- Holds a microphone capsule in the belly of a talking toy and keeps motor noise in the shell from reaching it.
- Datum: floor of the round socket in the shell, depth measured inward.
- Socket: 7.8 mm across at the floor, opening by 1 degree a side, 3.6 mm deep. A 2.2 mm sound hole runs through the middle of its floor.
- Capsule: 6 mm across, 2.7 mm long, 0.3 g, sound hole facing the socket's floor. A dust cloth, 4.4 mm across, stands 0.2 mm proud of that face. Two soldered leads leave the other face.
- Motors turn at 6,800 rpm in the same body, and the toy gets dropped. No other part holds the capsule.
- Pushed in by hand, indoor use, 100,000 a year.

Since nothing else holds the capsule, the boot has to grip by squeeze alone, and the squeezed rubber also seals the sound hole from the motors' noise in the air of the body. I press it in EPDM as a cup, 8 mm outside and 3.2 mm long.

The bore is 5.45 mm, so the free wall is 1.275 mm. Between capsule and socket only 0.92 mm is left at the capsule's face: a squeeze of 28%, falling to about 25% at the boot's open end. A 0.3 mm chamfer starts it into the socket.

The cup's floor is 1.3 mm thick and keeps the capsule's face off the shell. A 2.2 mm port continues the sound hole, and a recess of 4.9 x 0.4 mm keeps the dust cloth from being pressed. The wall is moulded to cover 1.9 mm of the capsule. Rubber keeps its volume, so the squeeze lengthens it to about 2.5 mm; some 0.2 mm of the capsule still stands out, and rubber doesn't push on the solder joints.

The boot doesn't keep out the motors' vibration. At a shear modulus of 0.5 MPa the squeezed wall holds the capsule with at least 29 N/mm; with 0.3 g on it that resonates near 1,600 Hz, and all below about 2,200 Hz gets through. The motors turn at 113 Hz, and the brushes of a three-pole motor add 680 Hz. So I've asked the designer of the toy's program to have it listen only while the motors are switched off and have run down. The price is that the toy can't hear anyone while it drives.

The part in CadQuery (millimetres):

```python
"""Microphone boot."""

import cadquery as cq

MIC_PORT = 2.2
BOOT_D = 8
BOOT_FLOOR = 1.3
BOOT_L = 3.2
BOOT_BORE = 5.45
ELECTRET_MIC_FELT = 4.4  # diameter of the dust cloth

boot = (
    cq.Workplane("XY")
    .circle(BOOT_D / 2)
    .extrude(BOOT_L)
    .faces("<Z")
    .edges()
    .chamfer(0.3)
    .faces(">Z")
    .workplane()
    .hole(BOOT_BORE, BOOT_L - BOOT_FLOOR)
    .faces(">Z")
    .workplane()
    .hole(ELECTRET_MIC_FELT + 0.5, BOOT_L - BOOT_FLOOR + 0.4)  # clears the dust cloth
    .faces(">Z")
    .workplane()
    .hole(MIC_PORT)
)

result = boot
```
